The rack lift stands on a 6 mm steel plate, 468 wide at its ends, that bends too easily by itself. We want a lengthwise stiffener on each side of its middle, 1,000 a year in all.

Zero is the plate's top face at mid-length. Upright cross ribs close the space at 232 each way. The stiffener's inner face lies 74 from the centreline. Upright webs, 4 thick and 45 high, tie it to the lift's side plates at 129 to 133 each way, and one more ties the two stiffeners together at the rear. At mid-length the plate narrows to 240 and has a window 128 wide, which leaves 56 of plate under each stiffener. Four lift screws stand 176 from mid-length, and in the hardest stop one presses down with 3.9 kN. The same stop pushes the lift lengthwise with 1.5 kN, about 180 above the plate, and screws and guide posts must stay upright.

At mid-length a motor's round end, 60 in diameter, crosses over the stiffener with its axis 58 up. It belongs to another part of the chassis and moves up to 7 mm up or down. Belts run above 63. Everything is welded and painted.

A flat strip set upright adds much bending stiffness for little weight, and laser-cut S355 welds straight to the plate. At 4 thick and 45 deep it has 4 × 45³ / 12 = 30,400 mm⁴. The plate alone has 468 × 6³ / 12 = 8,400, so one spar is over three times as stiff. The top edge stays 18 below the belts.

It is 464 long and fills the space between the ribs, so both ends can be welded to them.

The motor's end forces a dip at mid-length. I cut it to a 38 radius about the motor's axis, which leaves 8 mm of air for 7 mm of movement. Only 20 of depth remain there, the weakest section. The screws stand far from it, where the spar has its full 45, but their load still bends it. Taken as a beam resting on the ribs, with 3.9 kN at 56 from one of them, the spar sees 3,900 × 56 / 464 × 232 = 109,200 N mm at mid-length. The strip alone, with 4 × 20² / 6 = 267 mm³, would reach 410 MPa there and yield. Together with the 56 of plate under it, it has 14,600 mm⁴, and its top edge lies 20.5 from the neutral axis: 109,200 × 20.5 / 14,600 = 153 MPa. A second screw, near the other rib, loads the same spar. It presses with 3.9 kN at most, which would double this to 307 MPa, still under S355's 355. So the spar must be welded to the plate along the dip too. The corners where the dip meets the top are rounded to 8.

The part in build123d (millimetres):

```python
"""Base spar. Runs from rib to rib, under a wheel motor's encoder; with the webs it keeps screws and posts upright under load.

Drawn lying flat: x runs lengthwise from mid-length, y is the height over the plate's top face, z the thickness.
AXLE_Z, BASE_Z and BASE_TOP are heights over the floor.
"""

from build123d import *

AXLE_Z = 100
BASE_Z = 36
BASE_T = 6
BASE_Y = 238
BASE_RIB_T = 6
SPAR_T = 4
SPAR_H = 45
SPAR_DIP_R = 38
BASE_TOP = BASE_Z + BASE_T


def holes(points, diameter):
    """Round holes in the open sketch."""
    with Locations(*points):
        Circle(diameter / 2, mode=Mode.SUBTRACT)


with BuildPart() as part:
    with BuildSketch() as outline:
        Rectangle(2 * (BASE_Y - BASE_RIB_T), SPAR_H, align=(Align.CENTER, Align.MIN))
        holes([(0, AXLE_Z - BASE_TOP)], 2 * SPAR_DIP_R)
        fillet(outline.vertices().group_by(Axis.Y)[-1].filter_by_position(Axis.X, -SPAR_DIP_R, SPAR_DIP_R), 8)
    extrude(amount=SPAR_T)

result = part.part
```
